- Joins a small robot's tyre to its gearmotor. Two per robot, 6,000 a year.
- Datum: the gearbox face on the axle, outward positive.
- Shaft: 3.0 mm D, 2.5 over the flat, ending at 9.3. A bush of 3.9 diameter stands out 0.6.
- The shaft may be pushed with 30 N at most, and pupils fit the wheel by hand.
- The motor's bracket surrounds the gearbox out to 2.2, within a radius of 10.1. Round the shaft it has an opening 7.8 wide.
- Tyre: middle at 5.9. Its inner channel is 34.2 in diameter and 8.2 wide, between lips of 27.0 bore. Twelve keys on each side of the middle, about 4 to 4.5 wide, stand 1 mm into the channel; the two rows are staggered by 15°.
- Torque up to 0.071 N m, wheel load about 2.5 N.
- The wheel turns in a window that runs from -5.0 to 16.4.

The push limit settles the bore. A plain press fit along the whole shaft could pass 30 N, so the bore is 3.03 by 2.53 mm, a free fit, and grips only at a 2.92 mm waist, 1.5 mm inside its mouth. A 1.1 mm slit opposite the flat lets the boss spring there. Acetal springs well, and the waist can strip off the core pin. The flat takes the torque, and a shoulder stops the shaft's end.

The boss is 6.8 mm across, so it turns inside the bracket's opening with 0.5 mm all round. The rim is a cup of 21.6 mm bore that passes over the bracket.

Outside, a 35 mm flange with twelve lugs on each side fills the tyre's channel and stretches it by 2 %. The lugs are staggered to match the keys. The mould parts at the flange, so both rows draw freely with 1° of draft. Twelve teeth for an encoder, which the kit does not include, stand on the inner edge.

The part in FreeCAD (millimetres):

```python
"""Hub. The axis is z, outward; z = 0 is the middle of the tyre."""

import FreeCAD as App
import Part
from FreeCAD import Vector
from math import radians, sqrt, tan

DRAFT = 1
MOTOR_X = 38.6  # the gearbox's face
SHAFT_D = 3
SHAFT_FLAT = 2.5
SHAFT_L = 9.3
WHEEL_X = 44.5
HUB_D, HUB_W, HUB_FACE, HUB_WEB, HUB_BORE, HUB_RING_D = 35, 13.4, 6.4, 2.6, 21.6, 26.8
LUGS, LUG_W, LUG_SPAN, FLANGE_T, TOOTH_W = 12, 4, 8.2, 1.2, 3
BOSS_D, BOSS_END, SLIT_W, SLIT_L, HUB_ENTRY, HUB_EYE = 6.8, -4.2, 1.1, 7.6, 0.03, 1.9
WAIST_GRIP, WAIST_DEPTH = 0.08, 1.5  # the bore grips near its mouth, where the boss springs, so the wheel goes on within the gearmotor's 30 N
CROWN_D, CROWN_H = 7.4, 0.8

ORIGIN, AXIS = Vector(0, 0, 0), Vector(0, 0, 1)


def d_section(d, over_flat):
    x = d / 2 - over_flat
    y = sqrt((d / 2) ** 2 - x ** 2)
    arc = Part.Arc(Vector(x, -y, 0), Vector(d / 2, 0, 0), Vector(x, y, 0)).toShape()
    flat = Part.LineSegment(Vector(x, y, 0), Vector(x, -y, 0)).toShape()
    return Part.Face(Part.Wire([arc, flat]))


def revolved(points):
    """Turn a closed (radius, z) outline about the axis."""
    outline = [Vector(r, 0, z) for r, z in points]
    return Part.Face(Part.makePolygon(outline + outline[:1])).revolve(ORIGIN, AXIS, 360)


def circles(shape, z, min_r=0):
    return [e for e in shape.Edges
            if type(e.Curve) == Part.Circle and abs(e.Curve.Center.z - z) < 0.01 and e.Curve.Radius > min_r]


def rectangle(x0, x1, width, z):
    y = width / 2
    return Part.makePolygon([Vector(x0, -y, z), Vector(x1, -y, z), Vector(x1, y, z), Vector(x0, y, z), Vector(x0, -y, z)])


def rounded_rectangle(x0, x1, width, r, z):
    y = width / 2
    k = r * (1 - sqrt(0.5))
    # start, middle and end of each corner's arc
    corners = [
        (Vector(x1 - r, -y, z), Vector(x1 - k, -y + k, z), Vector(x1, -y + r, z)),
        (Vector(x1, y - r, z), Vector(x1 - k, y - k, z), Vector(x1 - r, y, z)),
        (Vector(x0 + r, y, z), Vector(x0 + k, y - k, z), Vector(x0, y - r, z)),
        (Vector(x0, -y + r, z), Vector(x0 + k, -y + k, z), Vector(x0 + r, -y, z)),
    ]
    edges = []
    for i, corner in enumerate(corners):
        edges.append(Part.Arc(*corner).toShape())
        edges.append(Part.LineSegment(corner[2], corners[(i + 1) % 4][0]).toShape())
    return Part.Wire(edges)


def polar(shape, start=0):
    return [shape.rotated(ORIGIN, AXIS, start + i * 360 / LUGS) for i in range(LUGS)]


ring_r, back = HUB_RING_D / 2, -LUG_SPAN / 2
lean = tan(radians(DRAFT))
lug_r = (HUB_D / 2 + ring_r - 1) / 2
web_z = HUB_FACE - HUB_WEB
top = HUB_FACE + CROWN_H

hub = revolved([
    (0, BOSS_END), (BOSS_D / 2, BOSS_END), (BOSS_D / 2 + (web_z - BOSS_END) * lean, web_z), (HUB_BORE / 2 - (web_z - back) * lean, web_z),
    (HUB_BORE / 2, back), (ring_r + back * lean, back), (ring_r, -FLANGE_T / 2), (HUB_D / 2, -FLANGE_T / 2), (HUB_D / 2, FLANGE_T / 2),
    (ring_r, FLANGE_T / 2), (ring_r - HUB_FACE * lean, HUB_FACE),
    (CROWN_D / 2, HUB_FACE), (CROWN_D / 2 - CROWN_H, top), (0, top),
])
hub = hub.makeFillet(1, circles(hub, HUB_FACE, CROWN_D / 2 + 1))
hub = hub.makeFillet(0.8, circles(hub, web_z))
hub = hub.makeFillet(1, circles(hub, top))

# two staggered rows of lugs drive the tyre
lug_l, lug_h = HUB_D / 2 - ring_r + 0.9, (LUG_SPAN - FLANGE_T) / 2
x0, x1 = lug_r - 0.1 - lug_l / 2, lug_r - 0.1 + lug_l / 2
inset = lug_h * lean
for side, start in ((1, 180 / LUGS), (-1, 0)):
    lug = Part.makeLoft([
        rounded_rectangle(x0, x1, LUG_W, 0.8, side * FLANGE_T / 2),
        rounded_rectangle(x0 + inset, x1 - inset, LUG_W - 2 * inset, 0.8 - inset, side * LUG_SPAN / 2),
    ], True, True)
    hub = hub.multiFuse(polar(lug, start)).removeSplitter()

# encoder teeth
tooth_r, tooth_l = (HUB_BORE / 2 + ring_r) / 2 - 0.1, ring_r - HUB_BORE / 2 - 0.3
tooth_h = HUB_W - HUB_FACE + back
x0, x1 = tooth_r - tooth_l / 2, tooth_r + tooth_l / 2
inset = tooth_h * lean
tooth = Part.makeLoft([
    rectangle(x0, x1, TOOTH_W, back),
    rectangle(x0 + inset, x1 - inset, TOOTH_W - 2 * inset, back - tooth_h),
], True, True)
hub = hub.multiFuse(polar(tooth)).removeSplitter()

# the bore for the 3 mm D shaft, down to the shoulder that stops it
bore = d_section(SHAFT_D + HUB_ENTRY, SHAFT_FLAT + HUB_ENTRY).translated(Vector(0, 0, BOSS_END))
hub = hub.cut(bore.extrude(Vector(0, 0, MOTOR_X + SHAFT_L - WHEEL_X - BOSS_END)))

# its waist runs out at the boss's draft, so that it strips off the core pin
bore_r, waist_r, waist_z = (SHAFT_D + HUB_ENTRY) / 2, (SHAFT_D - WAIST_GRIP) / 2, BOSS_END + WAIST_DEPTH
waist = revolved([(bore_r, BOSS_END), (BOSS_D / 2, waist_z), (bore_r, waist_z + (bore_r - waist_r) / lean), (waist_r, waist_z)])
hub = hub.fuse(waist).removeSplitter()
hub = hub.cut(Part.makeCylinder(HUB_EYE / 2, top))

# the slit lets the bore spring
flare = HUB_W * tan(radians(DRAFT / 2))
slit = Part.makeLoft([
    rectangle(0, SLIT_L, SLIT_W, top),
    rectangle(-flare, SLIT_L + flare, SLIT_W + 2 * flare, top - HUB_W),
], True, True)
hub = hub.cut(slit)

# lead-in
hub = hub.cut(Part.makeCone(SHAFT_D / 2 + 0.4, SHAFT_D / 2 - 0.7, 1.1, Vector(0, 0, BOSS_END)))

result = hub.removeSplitter()
Part.show(result)
```
